A differential lock in a forestry gearbox is worked by a fork inside the case and a cable outside it; this rail joins the two through the wall. Measured from the gearbox's centre plane with the lock open, the fork plate's outer face is at 100.2 mm and has a 9 mm hole on the rail's axis. The fork is of S355, and its prongs push the lock's collar 130 mm to the side of that axis. A return spring, 11 mm outside, pushes on the rail's other end at 190 mm. The rail slides 10 mm inward in a guide bored 12.06 mm, past an O-ring for a 12 mm rod at about 115 mm. The spring presses with 50 N when the lock is open, and the cable pulls against it. Oil on one side, damp on the other. 150 a year.

The rail slides in a close bore and past an O-ring, so its surface matters more than its strength. Ready-ground 12 mm hardened shaft steel brings that surface with it. It is only cut to length, chamfered and tapped.

The length follows from its two neighbours: 190 − 100.2 = 89.8 mm. Against the guide it has 0.06 mm of play. The outer end is pushed in first, and its 1 mm chamfer keeps it from cutting the O-ring.

The inner end never reaches the O-ring, and there the same chamfer would do harm. It would leave a 10 mm face against the fork's 9 mm hole, a seat only 0.5 mm wide. An M8 screw at its usual 25 N m pulls with about 17 kN, which is 1100 MPa on those 15 mm²: the face would sink into the fork and the joint would work loose. So the inner chamfer is only 0.2 mm, which gives 42 mm² and 400 MPa; S355 bears that in a clamped joint.

Both ends have an M8 thread 16 mm deep. The inner one takes the screw that clamps the fork against the end face; the outer one takes the cable's end, so nothing at that end is wider than the rail and it can pass through the guide. The threads leave 2 mm of wall. The spring's 50 N, 130 mm to the side at the fork's prongs, bends it with 6.5 N m; that is 48 MPa, so the wall is ample. There are no grooves, because spring and cable set both positions.

The model, in FreeCAD:

```python
"""Lock rail, along z from its inner end, which lies 100.2 mm from the gearbox's centre plane with the lock open."""

import math
import FreeCAD as App
import Part
from FreeCAD import Vector

RAIL_D = 12
LOCK_FORK_Y = 100.2
LOCK_RAIL_END = 190
SEAT_EDGE = 0.2  # the inner end's chamfer, small to leave the fork a wide seat


def tan(angle):
    return math.tan(math.radians(angle))


def tapped_end(thread, z, way):
    """A blind thread in a shaft's end, 2 diameters deep, with its drilled run-out."""
    core = thread - {6: 1, 8: 1.25, 10: 1.5, 16: 2}[thread]
    deep = 2 * thread
    along = Vector(0, 0, way)
    return [
        Part.makeCylinder(thread / 2, deep, Vector(0, 0, z), along),
        Part.makeCylinder(core / 2, 6, Vector(0, 0, z + way * deep), along),
        Part.makeCone(core / 2, 0, core / 2 / tan(70), Vector(0, 0, z + way * (deep + 6)), along),
    ]


def plain_shaft(d, length, thread, edge=1, first_edge=1):
    """Its chamfers are 1 mm, but the one at z = 0 can have its own size."""
    shaft = Part.makeCone(d / 2 - first_edge, d / 2, first_edge).multiFuse([
        Part.makeCylinder(d / 2, length - first_edge - edge, Vector(0, 0, first_edge)),
        Part.makeCone(d / 2, d / 2 - edge, edge, Vector(0, 0, length - edge)),
    ]).removeSplitter()
    for way in (1, -1):
        for tool in tapped_end(thread, 0 if way > 0 else length, way):
            shaft = shaft.cut(tool)
    return shaft.removeSplitter()


LOCK_RAIL_LENGTH = LOCK_RAIL_END - LOCK_FORK_Y

result = plain_shaft(RAIL_D, LOCK_RAIL_LENGTH, 8, first_edge=SEAT_EDGE)
Part.show(result)
```
